A 1.3 kg battery slides sideways into a quadcopter and latches there. Design the bay that guides and holds it.

Datum: x outward from the body's middle, y from the battery's middle, z up from the lower deck, mm.
- Battery in place: inner end at x 14.5; at the mouth, sides at y ±80 and z 2.2 to 76.6, leaning in 0.6° toward the inner end. Its +y side has a groove at z 21, open at the inner end and narrowing outward to 2.2 wide and 3.5 deep, so that it enters one way only.
- Sprung bolt on the battery's top: x 69.5 to 76, 14 wide, rising 2.7. It may rise only when the battery is home.
- Connector: body 32 x 8 at z 68, outer face at x 14. Its ears, from x 8.4 to 9.9, have 6 mm holes at y ±23. It must float 0.5 and carry no weight. Two thread-forming screws 2.2 x 6.5 with 8 mm washers keep it on its mounts. A foam seal round it, 40 x 13.6 x 2, lies at z 61 to 74.6 and meets the battery's inner end.
- Lower deck: M3 at x 24 and 54, y ±86.2. Under the battery three screw heads, 5.7 across, stand 1.65 up from it: in the left bay at x 62, y 16 and 34, and at x 42.5, y 52; in the right bay at the same x, with y negative. Upper deck: z 84.
- Room: x 3 to 83.
- Shocks of 3 g, dust, rain; flame-retardant.
- 300 a year.

Rails, key, connector seat and latch pocket in one piece, 300 times a year, suit a moulding. I use flame-retardant PC-ABS with walls 1.5 mm thick at their thinnest; draft brings the sides to 3 mm at the foot of the inner end, and the floor is 2 to 2.7 mm. One slide forms the bay, so the bay has draft toward its inner end; another forms the back wall.

The side walls stand 0.5 mm off the battery, so grit does not jam it. Only rails 1.6 mm wide guide it, with 0.15 mm of play at the sides and the top. They carry the weight, while the connector floats on two 5 mm posts in its 6 mm holes. A recess 0.9 mm deep takes its seal, which the battery presses from 2 to 1.4 mm. A rib on the +y side enters the battery's groove.

The roof runs to the mouth and holds the bolt down until it reaches its pocket. Outboard of the pocket 6.5 mm of plastic is left; 3 g, or 38 N, on 14 x 2.3 mm is 1.2 MPa. A rib ends 0.2 mm under the upper deck and stops the roof from lifting. Floor and roof have large openings to save mass. The floor's also clears the three screw heads, which end 0.7 mm under the battery.

The model, in CadQuery:

```python
"""Battery guide. The bay that a pack slides into. Here z is measured from the ground: the lower deck's top is at z 313."""

import math
import cadquery as cq

FRONT_Z, REAR_Z = 329, 415  # arm axes
CLEAR = {2: 2.4, 2.5: 2.9, 3: 3.4, 4: 4.5}
PILOT = {2.2: 1.8, 2.9: 2.3}  # thread-forming screws in plastic
HALF_WIDTH = 84
SEAM_Z = 390
DRAFT = 0.6  # the moulded walls lean in from their parting
SKIRT = 0.95
LIP_H = 2.5
DECK_T, BLOCK_H = 2, 32
LOWER_TOP, UPPER_TOP = FRONT_Z - BLOCK_H / 2, REAR_Z - BLOCK_H / 2
UPPER_Z = (UPPER_TOP - DECK_T, UPPER_TOP)
PACK_HALF = 80
PACK_Z = (315.2, 389.6)
PACK_WALL = 1.5
PACK_SPLIT = 81
GUIDE_X, GUIDE_FLOOR, GUIDE_FOOT, GUIDE_PLAY = (12.5, 80.3), 2, 2.5, 0.5
GUIDE_SCREWS = [(x, y) for x in (24, 54) for y in (-86.2, 86.2)]
RAIL_W, RAIL_PLAY, RAIL_Y, RAIL_Z = 1.6, 0.15, 77.3, (322, 382)  # the rails that carry and locate a pack
KEY_Z, KEY_W, KEY_DEPTH, KEY_END = 334, 1.2, 3.5, 79  # a rib in the bay and a groove in the pack, on one side only
PLUG_Z = (377, 385)
PLUG_HALF = 16
PLUG_FLOAT, PLUG_POSTS, PLUG_POST_D, PLUG_EAR_X, SEAT_T = 0.5, [(y, sum(PLUG_Z) / 2) for y in (-23, 23)], 5, (8.4, 9.9), 4
BAY_SEAL, BAY_SEAL_X = ((-20, 20), (374, 387.6)), (13.1, 15.1)
LATCH_BOLT_X = (69.5, 76)
LATCH_HALF = 7
LATCH_TIP = 392.3


def lean(depth):
    """How far a moulded wall has moved in at this depth."""
    return depth * math.tan(math.radians(DRAFT))


def both(half):
    return (-half, half)


def drafted(plane, u, v, depth):
    """Extrudes a rectangle with draft: it narrows along the plane's normal."""
    return (
        cq.Workplane(plane)
        .center(sum(u) / 2, sum(v) / 2)
        .rect(u[1] - u[0], v[1] - v[0])
        .extrude(depth, taper=DRAFT)
    )


def inward(x):
    """A plane that faces the bay's inner end, with z up."""
    return cq.Plane(origin=(x, 0, 0), xDir=(0, -1, 0), normal=(-1, 0, 0))


def block(x, y, z):
    return (
        cq.Workplane("XY")
        .box(x[1] - x[0], y[1] - y[0], z[1] - z[0], centered=False)
        .translate((x[0], y[0], z[0]))
    )


def posts(d, span):
    """Round posts along x, at the plug's screws."""
    return (
        cq.Workplane("YZ", origin=(span[0], 0, 0))
        .pushPoints(PLUG_POSTS)
        .circle(d / 2)
        .extrude(span[1] - span[0])
    )


GUIDE_HALF, GUIDE_ROOF = PACK_HALF + GUIDE_PLAY, SEAM_Z
back, top, side = GUIDE_X[0] + PACK_WALL, GUIDE_ROOF + PACK_WALL, GUIDE_HALF + PACK_WALL


def bay_room():
    """The room in a bay, with notches that leave its rails standing."""
    floor, half = LOWER_TOP + GUIDE_FLOOR, RAIL_W / 2
    room = drafted(inward(GUIDE_X[1]), both(GUIDE_HALF), (floor, GUIDE_ROOF), GUIDE_X[1] - back)
    rails = block(GUIDE_X, (-RAIL_Y - half, -RAIL_Y + half), (floor, GUIDE_ROOF))
    rails = rails.union(block(GUIDE_X, (RAIL_Y - half, RAIL_Y + half), (floor, GUIDE_ROOF)))
    for z in RAIL_Z:
        rails = rails.union(block(GUIDE_X, both(GUIDE_HALF), (z - half, z + half)))
    pack = drafted(
        inward(PACK_SPLIT),
        both(PACK_HALF + RAIL_PLAY),
        (PACK_Z[0], PACK_Z[1] + RAIL_PLAY),
        PACK_SPLIT - GUIDE_X[0],
    )
    return room.cut(rails.cut(pack))


def along_key(depth, span):
    """The rib at the pack's +y side. It widens toward the bay's inner end."""
    draft = lean(span[1] - span[0])
    half = KEY_W / 2 + draft
    return drafted(
        cq.Plane.named("YZ", (span[0], 0, 0)),
        (PACK_HALF - depth - draft, GUIDE_HALF + 1.2),
        (KEY_Z - half, KEY_Z + half),
        span[1] - span[0],
    )


foot_half = side + lean(top - LOWER_TOP)
guide = (
    cq.Workplane("YZ", origin=(GUIDE_X[0], 0, 0))
    .polyline([(-foot_half, LOWER_TOP), (foot_half, LOWER_TOP), (side, top), (-side, top)])
    .close()
    .extrude(GUIDE_X[1] - GUIDE_X[0])
)
guide = guide.union(block((LATCH_BOLT_X[0] - 2.4, GUIDE_X[1]), both(LATCH_HALF + 2.6), (top, LATCH_TIP + 0.5)))
# keeps the bolt down from the mouth to its pocket
guide = guide.union(
    block((GUIDE_X[1], HALF_WIDTH - SKIRT - 0.25), both(LATCH_HALF + 2.6), (GUIDE_ROOF, SEAM_Z + LIP_H))
)
# a rib up to the deck keeps the roof down over the bolt
guide = guide.union(
    drafted(
        cq.Plane.named("XY", (0, 0, top)),
        (GUIDE_X[1] - 1.9, GUIDE_X[1] - 0.4),
        both(side - 0.4),
        UPPER_Z[0] - 0.2 - top,
    )
)
for x, y in GUIDE_SCREWS:
    foot_y = sorted((math.copysign(side, y), y + math.copysign(4, y)))
    guide = guide.union(block((x - 5, x + 5), foot_y, (LOWER_TOP, LOWER_TOP + GUIDE_FOOT)))

guide = guide.cut(bay_room())
guide = guide.union(along_key(KEY_DEPTH - GUIDE_PLAY, (back, KEY_END)))
guide = guide.cut(block((22, 72), both(76), (LOWER_TOP, LOWER_TOP + GUIDE_FLOOR + 1)).edges("|Z").fillet(5))
guide = guide.cut(block((20, 62), both(72), (GUIDE_ROOF - 1, top)).edges("|Z").fillet(5))
guide = guide.cut(block((GUIDE_X[0], back), both(70), (LOWER_TOP + 12, PLUG_Z[0] - 10)).edges("|X").fillet(5))
guide = guide.cut(
    drafted(
        cq.Plane(origin=(0, 0, LATCH_TIP + 0.5), xDir=(1, 0, 0), normal=(0, 0, -1)),
        (LATCH_BOLT_X[0] - 0.8, LATCH_BOLT_X[1] + 0.3),
        both(LATCH_HALF + 1),
        LATCH_TIP + 0.5 - (GUIDE_ROOF - 1),
    )
)

# the plug's seat
guide = guide.union(
    block((back - SEAT_T, back), both(BAY_SEAL[0][1] + 1.5), (BAY_SEAL[1][0] - 1.5, BAY_SEAL[1][1] + 1.5))
)
guide = guide.union(posts(PLUG_POST_D + 2.5, (back - SEAT_T, back)))
guide = guide.union(posts(PLUG_POST_D, (PLUG_EAR_X[0] - 0.1, back)))
guide = guide.cut(posts(PILOT[2.2], (PLUG_EAR_X[0] - 0.1, back)))
guide = guide.cut(block((BAY_SEAL_X[0], back), *BAY_SEAL))
guide = guide.cut(
    block((back - SEAT_T, back), both(PLUG_HALF + PLUG_FLOAT), (PLUG_Z[0] - PLUG_FLOAT, PLUG_Z[1] + PLUG_FLOAT))
)
guide = guide.cut(
    cq.Workplane("XY", origin=(0, 0, LOWER_TOP))
    .pushPoints(GUIDE_SCREWS)
    .circle(CLEAR[3] / 2)
    .extrude(GUIDE_FOOT)
)

result = guide
```
